Along each side of a drone's battery tray runs a bar that holds the tray down and anchors the battery straps. Take as datum the bar's middle on the roof plate: x away from the tray, y along its edge, z up, in mm.

The plate, 1.5 thick, has an M3 thread at the datum and 4.3 holes at y ±49. The tray is 3 thick, lies on the plate, and its edge runs at x −6.5. Two 20 mm straps come through at y ±24.5 and are pulled to 50 N each, for days on end. Taking out one screw should free the bar. Nearest neighbour outward is a screw head at x 21. Expect heat up to 60 °C in a van. Each aircraft has two; 200 a year.

Two straps at 50 N lift this bar with 100 N, and one M3 screw in the middle holds it. Two tapered pegs at the ends, 4 mm at the root, stop it turning and add no screws.

The bar is 108 mm long, 10 mm wide (11 mm at the screw) and 13 mm high. Two tabs, each 35 mm long and 2 mm thick, reach 4 mm over the tray's edge at z = 3 mm and keep it down. The strap slots are 22 x 2.5 mm and go right through at z = 6.5 mm.

To save weight the bar is hollow from below, with 1 mm walls and a 1.2 mm roof. At the inner end of each slot, where the strap's pull turns toward the screw, the walls are 3 mm thick.

PA12 is sintered with the bar on its side, so the straps pull along the layers. Creep under a lasting pull at 60 °C still has to be tested.

CAD program (build123d, mm):

```python
"""Side bar. Holds the tray down by two tabs, which point to -x, and anchors the straps."""

from build123d import *

M3_CLEAR = 3.4
M3_SEAT = 6.2
LEAD_IN = 0.5
SKIN = 1.0  # wall of the hollow printed pieces
RIB = 1.2
PLATE_T = 1.5
TRAY_T = 3
BAR_L = 108
BAR_W = 10
BAR_H = 13
BAR_BOSS = 11
BAR_SINK = 3
TAB_L, TAB_Y, TAB_REACH, TAB_T = 35, 24.5, 5.5, 2
PEG_D, PEG_Y, STRAP_SLOT, STRAP_Z = 4, 49, (22, 2.5), 6.5  # for 20 mm straps
STRAP_PAD, STRAP_PAD_Y, STRAP_PAD_Z = (3, 8, 8), 15, 4  # the walls are thick where the straps' pull turns toward the screw
ON_BASE = (Align.CENTER, Align.CENTER, Align.MIN)
HANGING = (Align.CENTER, Align.CENTER, Align.MAX)


def span(x0, x1, y0, y1, mode=Mode.ADD):
    """A rectangle between these limits, in the open sketch."""
    with Locations(((x0 + x1) / 2, (y0 + y1) / 2)):
        Rectangle(abs(x1 - x0), abs(y1 - y0), mode=mode)


def mirrored(x, y):
    return [(i * x, j * y) for i in (-1, 1) for j in (-1, 1)]


with BuildPart() as bar:
    with BuildSketch():
        SlotOverall(BAR_L, BAR_W, rotation=90)
        Circle(BAR_BOSS / 2)
    extrude(amount=BAR_H)
    chamfer(bar.edges().group_by(Axis.Z)[-1], LEAD_IN)
    with BuildSketch(Plane.XY.offset(TRAY_T)) as tabs:
        with Locations((-BAR_W / 2 + LEAD_IN, -TAB_Y), (-BAR_W / 2 + LEAD_IN, TAB_Y)):
            Rectangle(TAB_REACH + LEAD_IN, TAB_L, align=(Align.MAX, Align.CENTER))
        fillet(tabs.vertices().group_by(Axis.X)[0], 2)
    extrude(amount=TAB_T)
    with BuildSketch():  # hollow from below
        for side in (-1, 1):
            span(-BAR_W / 2 + SKIN, BAR_W / 2 - SKIN, side * (M3_SEAT / 2 + SKIN), side * (PEG_Y - PEG_D / 2))
    extrude(amount=BAR_H - RIB, mode=Mode.SUBTRACT)
    with BuildSketch(Plane.XY.offset(2 * RIB)):
        SlotOverall(BAR_L - 2 * SKIN, BAR_W - 2 * SKIN, rotation=90)
        Rectangle(BAR_W, 2 * TAB_Y, mode=Mode.SUBTRACT)
    extrude(amount=BAR_H - 3 * RIB, mode=Mode.SUBTRACT)
    with Locations(*[(x, y, STRAP_PAD_Z) for x, y in mirrored((BAR_W - STRAP_PAD[0]) / 2, STRAP_PAD_Y)]):
        Box(*STRAP_PAD, align=ON_BASE)
    with Locations((0, -PEG_Y), (0, PEG_Y)):
        Cone(PEG_D / 2 - 0.2, PEG_D / 2, PLATE_T, align=HANGING)
    with BuildSketch(Plane.YZ):
        with Locations((-TAB_Y, STRAP_Z), (TAB_Y, STRAP_Z)):
            SlotOverall(*STRAP_SLOT)
    extrude(amount=BAR_W, both=True, mode=Mode.SUBTRACT)
    with Locations((0, 0, BAR_H)):
        CounterBoreHole(M3_CLEAR / 2, M3_SEAT / 2, BAR_SINK)

result = bar.part
```
